The axle of a farm cart must swing up and down and also roll. This block joins the two motions.

Datum: the roll axis, lengthwise; s = 0 below the swing axis, positive towards the axle.

- Swing axis: crosswise, 33 mm above the roll axis. A 16 mm pin between frame plates 107.3 mm apart, in bushes 18 mm outside with 1 mm flanges.
- Roll: a 40 mm spindle from s −9.5, in two bushes 44 mm outside; the outer bush's flange bears at s 46.
- An anti-roll bar with a 19 mm square end, corners rounded to 25 mm diameter, must be held from s −36 to −10. Its washer bears at s −36.
- Bar torque: 490 N m when a wheel lifts, 870 N m at the roll limit.
- Kerb strike: 14 kN on one end of the pin.

Mud and rain; 400 a year.

Two crossed bores and a square socket have to stay true to each other, so I mill the block from solid S355 rather than weld it.

Along the roll axis it is an octagonal barrel, 58 mm across flats and 82 long. A 44 mm bore from the front takes both bushes. Behind it, 26 mm of metal is broached to a 19 mm square for the bar. At 490 N m the flats bear about 216 MPa. At the roll limit it is about 383 MPa, 18% over the 325 MPa at which S355 yields in stock 80 mm thick, so the socket may bed in. That is the block's weak spot and needs a test.

A crosshead 40 mm thick carries the pin. It is 104 mm wide, which leaves 0.65 mm each side after the flanges. Each bush seats 11 mm deep, so the kerb presses it with 14,000 / (16 × 11) = 80 MPa. The low swing axis leaves only 2 mm of metal between the pin's bore and the spindle's.

The part in build123d (millimetres):

```python
"""Gimbal block."""

import math
from build123d import *

PIVOT_X, PIVOT_Z, ROLL_Z = 140, 264, 231  # the swing axis passes over the roll axis
PIVOT_D = 16
PIVOT_BUSH = 18
GIMBAL_X, GIMBAL_Y, GIMBAL_H, GIMBAL_BORE, GIMBAL_FLOOR, CROSSHEAD = (104, 186), 52, 58, 44, 130, 40
BAR_SQUARE = 19


def level(z):
    return Plane.XY.offset(z)


def polar(diameter, count, start=0):
    return [(diameter / 2 * math.cos(a), diameter / 2 * math.sin(a)) for a in (math.radians(start + 360 * k / count) for k in range(count))]


def outline(plane, corners):
    """A polygon of (u, v) or (u, v, corner radius)."""
    if sum(a[0] * b[1] - a[1] * b[0] for a, b in zip(corners, corners[1:] + corners[:1])) < 0:
        corners = corners[::-1]
    with BuildSketch() as sketch:
        Polygon(*[c[:2] for c in corners], align=None)
        for c in corners:
            if len(c) > 2 and c[2]:
                fillet(sketch.vertices().sort_by_distance((c[0], c[1], 0))[0], c[2])
    return plane * sketch.sketch


def mirrored(half):
    """A whole outline from its +u half."""
    return half + [(-c[0], *c[1:]) for c in reversed(half)]


def turned(steps):
    """The half section of a round piece from (diameter, z) or (diameter, z, chamfer)."""
    points, corners = [Vector(s[0] / 2, s[1]) for s in steps], []
    for k, (point, step) in enumerate(zip(points, steps)):
        if len(step) > 2:
            corners += [point + (other - point).normalized() * step[2] for other in (points[k - 1], points[(k + 1) % len(points)])]
        else:
            corners.append(point)
    return outline(Plane.XZ, [(c.X, c.Y) for c in corners])


PIVOT_RISE, BARREL_FLAT = PIVOT_Z - ROLL_Z, GIMBAL_H * math.tan(math.pi / 8)
BARREL_CORNERS = polar(GIMBAL_H / math.cos(math.pi / 8), 8, 22.5)
CROSSHEAD_TOP = PIVOT_RISE + PIVOT_D
CROSSHEAD_CORNERS = mirrored([(BARREL_FLAT / 2, -GIMBAL_H / 2), (GIMBAL_Y, GIMBAL_Y - (GIMBAL_H + BARREL_FLAT) / 2), (GIMBAL_Y, CROSSHEAD_TOP)])


def bar_square(flats):
    return polar(flats * math.sqrt(2), 4, 45)


def seat(bore, mouth, way):
    """The lead-in at the mouth of a bore."""
    return [(bore + 1, mouth), (bore, mouth + way * 0.5)]


back, floor, front = (x - PIVOT_X for x in (GIMBAL_X[0], GIMBAL_FLOOR, GIMBAL_X[1]))
with BuildPart() as part:  # z is the roll axis, and the swing axis lies along x; behind the spindle's bore it holds the anti-roll bar
    extrude(outline(level(back), BARREL_CORNERS), front - back)
    extrude(outline(level(0), CROSSHEAD_CORNERS), CROSSHEAD / 2, both=True)
    revolve(turned([(0, floor), (GIMBAL_BORE, floor), *seat(GIMBAL_BORE, front, -1)[::-1], (0, front)]), Axis.Z, mode=Mode.SUBTRACT)
    extrude(outline(level(back), bar_square(BAR_SQUARE)), floor - back, mode=Mode.SUBTRACT)
    with Locations(*[Plane((way * GIMBAL_Y, PIVOT_RISE, 0), z_dir=(way, 0, 0)) for way in (-1, 1)]):
        CounterSinkHole(PIVOT_BUSH / 2, PIVOT_BUSH / 2 + 0.5, counter_sink_angle=90)

result = part.part
```
